- Keeps the copper winding of a 24 V armature off the steel at the front of its lamination pack, and off the shaft.
- Datum: the pack's front face, shaft axis.
- Pack: 45 across, with twelve teeth 3 wide. Slots run from radius 11 to 20, with 2.2 mouths. Four pits, 2 across and 0.25 deep, lie at radius 8.7, each in line with a tooth.
- Shaft: 11.84 across, from just in front of the pack. The part is pushed on with the pack.
- Coil heads: 7 thick, inside radius 7.4. Wire is pulled tight round the teeth.
- Commutator hooks begin 12.5 in front of the pack.
- The winding may reach 120 °C.
- Quantity: 50,000 a year.

Tight wire on a hot armature calls for a stiff plastic that keeps its shape, so this is PA6-GF30. The twelve-slot outline comes straight from the mould.

A 1.5 mm disc repeats the pack's slots and covers every tooth. It is 44.4 mm across, 0.3 mm inside the pack's edge, so it cannot rub if it sits slightly off centre. A hub 14.2 mm across at its end keeps the coil heads off the shaft. It ends 9 mm from the pack, which is more than the disc and coil heads together at 8.5 mm, and stops 3.5 mm short of the hooks.

Only the last 2.8 mm of the bore, at 11.8 mm, grip the shaft. The rest is wider and opens to 12.3 mm at the pack, so little length has to be pressed and the core draws out easily.

Four pegs of 1.9 mm lie in the pack's pits. They keep the slots in line while the wire goes in.

The part in CadQuery (millimetres):

```python
"""Front insulator. Sits on the step against which the pack is pressed; its pegs lie in the pits of the first sheet."""

import math
import cadquery as cq

DRAFT = 1.5
SLOPE = math.tan(math.radians(DRAFT))
ARMATURE_D = 45
SLOTS = 12
LOCKS, LOCK_R, LOCK_D, LOCK_H = 4, 8.7, 2, 0.25  # half-shears, by which the die joins the sheets to a pack
TOOTH_W, SLOT_FLOOR, SLOT_TOP, SLOT_NECK, SLOT_MOUTH = 3, 11, 20, 21.2, 2.2
INSULATOR_T = 1.5
INSULATOR_D = 44.4
INSULATOR_L = 9
INSULATOR_HUB_D = 14.6
INSULATOR_SEAT = 2.8
FRONT_BORE = 11.8


def turned(points):
    """A profile of (radius, z) points, revolved about z."""
    return cq.Workplane("XZ").polyline(points).close().revolve(360, (0, 0), (0, 1))


def post(d, low, top):
    """A drafted round post, d across at its top."""
    return turned([(0, low), (d / 2 + (top - low) * SLOPE, low), (d / 2, top), (0, top)])


def slot_half_width(r):
    half = math.pi / SLOTS
    return r * math.tan(half) - TOOTH_W / 2 / math.cos(half)


def armature_slot(height):
    """One armature slot about +x, out through the rim."""
    side = [
        (SLOT_FLOOR, slot_half_width(SLOT_FLOOR)),
        (SLOT_TOP, slot_half_width(SLOT_TOP)),
        (SLOT_NECK, SLOT_MOUTH / 2),
        (ARMATURE_D / 2 + 1, SLOT_MOUTH / 2),
    ]
    return (
        cq.Workplane("XY")
        .polyline([(x, -y) for x, y in side] + side[::-1])
        .close()
        .extrude(height)
        .edges("|Z")
        .filter(lambda e: e.Center().x < SLOT_TOP + 0.1)
        .fillet(0.3)
    )


def slotted_disc(d, height):
    disc = cq.Workplane("XY").circle(d / 2).extrude(height)
    slot = armature_slot(height)
    for i in range(SLOTS):
        disc = disc.cut(slot.rotate((0, 0, 0), (0, 0, 1), (i + 0.5) * 360 / SLOTS))
    return disc


def locks(d, low, top):
    return (
        cq.Workplane("XY", origin=(0, 0, low))
        .polarArray(LOCK_R, 0, 360, LOCKS)
        .circle(d / 2)
        .extrude(top - low)
    )


def insulator_bore(bore):
    """A short seat at the hub's end, and a drafted lead up to it."""
    r, seat = bore / 2, INSULATOR_L - INSULATOR_SEAT
    return turned([(0, 0), (r + 0.25, 0), (r + 0.15, seat - 0.4), (r, seat), (r, INSULATOR_L), (0, INSULATOR_L)])


def insulator(bore):
    return (
        slotted_disc(INSULATOR_D, INSULATOR_T)
        .union(post(INSULATOR_HUB_D - 0.4, INSULATOR_T, INSULATOR_L))
        .cut(insulator_bore(bore))
    )


result = insulator(FRONT_BORE).union(locks(LOCK_D - 0.1, -LOCK_H, 0))
```
